- A bumper for a quadcopter's nose that also holds the receiver's T aerial out in front, across the aircraft.
- Datum: middle of the flight boards at ground level; y toward the tail, z up.
- Mounts on a 2 mm plate at z = 2 to 4. Its round nose ends at y = -70, with a window behind y = -64.5.
- A camera hood covers it from above, with a recess 12.8 mm wide up to z = 7.
- From the hood a 4.4 mm spigot comes down at (0, -67.4). The only screw, M2, enters it from below.
- The aerial is under 2.5 mm thick.
- It must not turn about that screw.
- Takes the first knock in a nose-down crash. 400 a year.

With a single screw, the shape itself has to stop rotation. The tongue is 12.4 mm wide, straddles the plate's round nose with 0.1 mm play, and hooks down into the window behind it. The hood presses it from above. A 4.8 mm hole clears the spigot.

In front, a 27 mm wide bar lies across the nose and two 3.3 mm wide horns reach forward to y = -82.5. Each ends in a loop with a 2.6 mm bore, and the aerial passes through both. The bar deepens from 2.7 mm at its front to 4.5 mm at its back. The horns do not deepen toward their roots, where a knock bends them most: they go from 5.4 mm behind the bore to 4.7 mm.

I print it in PA12 powder, since a mould would need side cores for the aerial's bores. The material is stiff and cannot fold away. The bar gives before the horns do. An upward knock on one horn's tip, 10 mm ahead of the bar's middle, twists the bar beside the tongue, where it measures about 3.3 x 3.5 mm. With 26 MPa as the yield stress in shear, it bears 0.21 x 3.3² x 3.5 x 26 = 208 N mm. So I expect it to yield at about 20 N on one horn, which a crash test must confirm.

The model, in build123d:

```python
"""Chin. Bumper with two horns, whose loops take the receiver's aerial; its tongue straddles the bottom plate's nose, under the hood."""

from build123d import *

PLATE_T = 2  # the bottom plate, on which the chin mounts
Z_BOTTOM = 2  # underside of the bottom plate
Z_ARM = Z_BOTTOM + PLATE_T
NOSE_Y = -70
NOSE_SCREW_Y = -67.4
EAR = [(33, -8.7, 8.3), (33, 7.2, 8.3), (19.6, 12.2, 4)]
BOTTOM_PLATE = [(12, NOSE_Y, 11.9), (12, -44, 6), (13, -40, 4), (13, -35, 4), (12.1, -32, 6), (12.1, -12, 3), *EAR,
                (13, 12.2, 3), (10.5, 15.2, 3)]  # its ears and rear edge, far behind the chin
NOSE_WINDOW = [(9.2, -64.5, 9), (9.2, -42, 1.5)]
PLAY = 0.2  # a side, between a print and what it is pushed onto
SOFT_EDGE = 0.6  # radius on exposed edges
BAY_FRONT_Y = -64.4
SPIGOT_D = 4.4  # the hood's spigot, which takes the screw inside the chin's tongue
CHIN_W, CHIN_BAR, CHIN_H = 27, 2.8, 2.7
CHIN_TOP = 5.5
KEEL_Z = 0.8  # underside of the horns' roots and of the hook
TONGUE_W, TONGUE_TOP = 12.4, 7  # in the hood's recess
TONGUE_END, HOOK_W = -61.8, 8.4  # it hooks down into the plate's window
TONGUE = [(-69.9, CHIN_TOP), (-68.7, TONGUE_TOP), (BAY_FRONT_Y, TONGUE_TOP), (TONGUE_END, CHIN_TOP)]  # its hump, behind the hood's front lip: y, z
NECK_R = 2  # between tongue and bar
SADDLE_PLAY = 0.1  # a side, where it straddles the plate's round nose
HORN_W, HORN_END = 3.3, -82.5
LOOP_D, LOOP_Z, LOOP_RAMP = 5.2, 4.4, 5.5
AERIAL_D = 2.6  # bore for a receiver's T aerial


def outline(corners):
    """A face through corners (x, y, radius)."""
    with BuildSketch() as sketch:
        with BuildLine():
            FilletPolyline([c[:2] for c in corners], radius=[c[2] for c in corners], close=True)
        make_face()
    face = sketch.face()
    return face if face.normal_at().Z > 0 else -face


def both_sides(half):
    """The corners of a right half, and their mirror images on the left."""
    return half + [(-x, y, r) for x, y, r in reversed(half) if x]


rear, x = NOSE_Y - PLAY, CHIN_W / 2
front, loop_y = rear - CHIN_BAR, HORN_END + LOOP_D / 2
loop_top, loop_bottom = LOOP_Z + LOOP_D / 2, LOOP_Z - LOOP_D / 2
plan = [(HOOK_W / 2, TONGUE_END, SOFT_EDGE), (TONGUE_W / 2, BAY_FRONT_Y, 0), (TONGUE_W / 2, rear, NECK_R), (x, rear, 4),
        (x, HORN_END, SOFT_EDGE), (x - HORN_W, HORN_END, SOFT_EDGE), (x - HORN_W, front - 1, 1), (TONGUE_W / 2, front, 3)]
profile = [(TONGUE_END, KEEL_Z, 0), (TONGUE_END, CHIN_TOP, 0), (loop_y + LOOP_RAMP, CHIN_TOP, 2), (loop_y + 0.5, loop_top, 2),
           (HORN_END, loop_top, 2.5), (HORN_END, loop_bottom, 2.2), (loop_y + LOOP_RAMP, KEEL_Z, 6)]
with BuildPart() as chin:
    with BuildSketch(Plane.YZ):  # bar and horns
        add(outline(profile))
        with Locations((loop_y, LOOP_Z)):
            Circle(AERIAL_D / 2, mode=Mode.SUBTRACT)
    extrude(amount=CHIN_W, both=True)
    with BuildSketch(Plane.YZ):
        Polygon(*TONGUE, align=None)
    extrude(amount=TONGUE_W / 2, both=True)
    with BuildSketch():
        add(outline(both_sides(plan)))
    extrude(amount=2 * TONGUE_TOP, mode=Mode.INTERSECT)
    with BuildSketch(Plane.YZ):  # the bar's front is shallow between the horns
        Polygon((HORN_END, 0), (HORN_END, CHIN_TOP - CHIN_H), (front, CHIN_TOP - CHIN_H), (NOSE_Y + PLAY, KEEL_Z), (NOSE_Y + PLAY, 0), align=None)
    extrude(amount=x - HORN_W, both=True, mode=Mode.SUBTRACT)
    with BuildSketch():  # room for the plate's nose
        add(outline(both_sides(BOTTOM_PLATE)))
        add(outline(both_sides(NOSE_WINDOW)), mode=Mode.SUBTRACT)
        offset(amount=SADDLE_PLAY)
    extrude(amount=Z_ARM, mode=Mode.SUBTRACT)
    with Locations((0, NOSE_SCREW_Y, TONGUE_TOP)):
        Hole(SPIGOT_D / 2 + PLAY)

result = chin.part
```
